This air propeller drives a 37 g toy boat from a solar cell, so every milliwatt counts.

- Shaft power: 0.13 mN m at 3,700 rpm in full sun.
- Seen from astern it turns anticlockwise and blows aft.
- It pushes on a round peg, 2.8 mm across and 4.6 mm long with a tip rounded at 0.9 mm, and seats against a 5.2 mm shoulder, the datum.
- A child fits it by hand; it should come off at about 15 N rather than break something.
- Swept diameter up to 70 mm. The hull's rim comes no nearer than 8 mm ahead of the datum. Closer in, also ahead of it, lie a lug on the peg's cap (0.1 mm off, out to 4 mm from the axis), the cap's 9.4 mm flange (1 mm off) and the pod's tail (3.1 mm off).
- A finger pushes a blade with 2 N along the axis, 28 mm out.
- It must run without noticeable shake.
- 200,000 a year, from a mould that opens straight, without slides.

With so little power a large, slow disc gives the most thrust, and I settle on 60 mm. The two blades are 12.2 mm wide at the root and 10.6 mm at the tip. Their angle falls from 28° to 17°, because the tip moves faster than the root.

The blades thin from 1.1 mm to 0.9 mm, and thicken toward the hub inside their shoulder. The finger load bends them most about 7 mm out: 2 × 21 = 42 N mm over 2.8 mm³ is 15 MPa, an easy load for ABS.

The hub is 5.4 mm across and 7 mm long. Its bore clears the peg by 0.05 mm, and three ribs grip it by 0.1 mm over 1.2 mm, so it seats true yet pulls off.

It is injection moulded. The parting follows each blade's twisted middle surface, so no slide is needed. The gate lies on the hub's axis and fills both blades alike, which helps the balance.

The model, in CadQuery:

```python
"""Propeller."""

import math
import cadquery as cq

PLAY, GRIP = 0.05, 0.1  # on the diameter: clearance in the bore, and interference on the ribs' lands
LAND_W = 0.25  # the width of a rib
GRIP_L, RAMP_L = 0.9, 0.4  # the ribs bear on this much of a peg's straight part, behind their ramp, unless a call gives its own length, as the propeller's does with PROP_GRIP_L
LEAD = 0.3  # lead-in chamfer
CAP_PEG_D, CAP_PEG_TIP, PROP_GRIP_L = 2.8, 0.9, 1.2
AFT_CAP = [(3.6, 0.7), (9.4, 1.1), (5.2, 1), (CAP_PEG_D, 4.6)]
PROP_D = 60
PROP_HUB_D = 5.4
PROP_HUB_L = 7
BLADE_Z, BLADE_ROOT, BLADE_TIP = 3, (12.2, 28, 1.1), (10.6, 17, 0.9)  # width in plan, pitch angle, thickness
BLADE_SHOULDER, BLADE_NECK_T = 5.6, 2.4  # inside its shoulder a blade thickens toward the axis
BLADE_STATIONS = [(0, BLADE_ROOT[1], BLADE_NECK_T), (BLADE_SHOULDER + 1.4, *BLADE_ROOT[1:]), (PROP_D / 2 + 1, *BLADE_TIP[1:])]  # radius, pitch angle, thickness
BLADE_SLAB = 7  # half the width of the twisted slab that a blade is cut from


def tan(degrees):
    return math.tan(math.radians(degrees))


def socket(diameter, depth, mouth=LEAD):
    """The room of a socket that runs along +z from its chamfered mouth."""
    r = diameter / 2
    return (
        cq.Workplane("XZ")
        .polyline([(0, 0), (r + mouth, 0), (r, mouth), (r, depth), (0, depth)])
        .close()
        .revolve(360, (0, 0, 0), (0, 1, 0))
    )


def ribbed_socket(peg_d, depth, straight, grip=GRIP_L, mouth=LEAD, play=PLAY):
    """The same with three ribs, which grip the last of a peg whose straight part goes in so far."""
    bore, crest, start = peg_d + play, (peg_d - GRIP) / 2, straight - grip - RAMP_L
    plane = cq.Workplane("XY", origin=(0, 0, start))
    ramp = cq.Solid.makeCone(bore / 2 + 0.02, crest - 0.01, RAMP_L, cq.Vector(0, 0, start))
    ribs = (
        plane.polarArray(crest, 45, 360, 3)
        .rect(0.4, LAND_W)
        .extrude(depth)
        .cut(cq.Workplane("XY", origin=(0, 0, start)).circle(crest).extrude(depth))
        .cut(cq.Workplane(obj=ramp))
    )
    return socket(bore, depth, mouth).cut(ribs)


def blade_slab():
    """The twisted slab of the blade that points along +y."""
    sections = []
    for y, pitch, thickness in BLADE_STATIONS:
        half = thickness / 2 / math.cos(math.radians(pitch))
        corners = [
            cq.Vector(x, y, BLADE_Z + x * tan(pitch) + lift)
            for x, lift in ((-BLADE_SLAB, -half), (BLADE_SLAB, -half), (BLADE_SLAB, half), (-BLADE_SLAB, half))
        ]
        sections.append(cq.Wire.makePolygon(corners, close=True))
    return cq.Workplane(obj=cq.Solid.makeLoft(sections, True))


root, tip = BLADE_ROOT[0] / 2, BLADE_TIP[0] / 2
blade = (
    cq.Workplane("XY")
    .polyline([(-1.5, 1.7), (1.5, 1.7), (root, BLADE_SHOULDER), (tip, PROP_D / 2), (-tip, PROP_D / 2), (-root, BLADE_SHOULDER)])
    .close()
    .extrude(10, both=True)
    .edges("|Z and (not <Y)")
    .fillet(1.8)
    .intersect(blade_slab())
)
hub = (
    cq.Workplane("XZ")
    .polyline([
        (0, 0),
        (PROP_HUB_D / 2 - 0.04, 0),
        (PROP_HUB_D / 2, BLADE_Z),
        (PROP_HUB_D / 2 - 0.06, PROP_HUB_L),
        (0, PROP_HUB_L),
    ])
    .close()
    .revolve(360, (0, 0, 0), (0, 1, 0))
    .faces(">Z")
    .edges()
    .fillet(1.8)
)
propeller = (
    hub.union(blade)
    .union(blade.rotate((0, 0, 0), (0, 0, 1), 180))
    .cut(ribbed_socket(CAP_PEG_D, AFT_CAP[-1][1] + 0.3, AFT_CAP[-1][1] - CAP_PEG_TIP, PROP_GRIP_L))
)

result = propeller
```
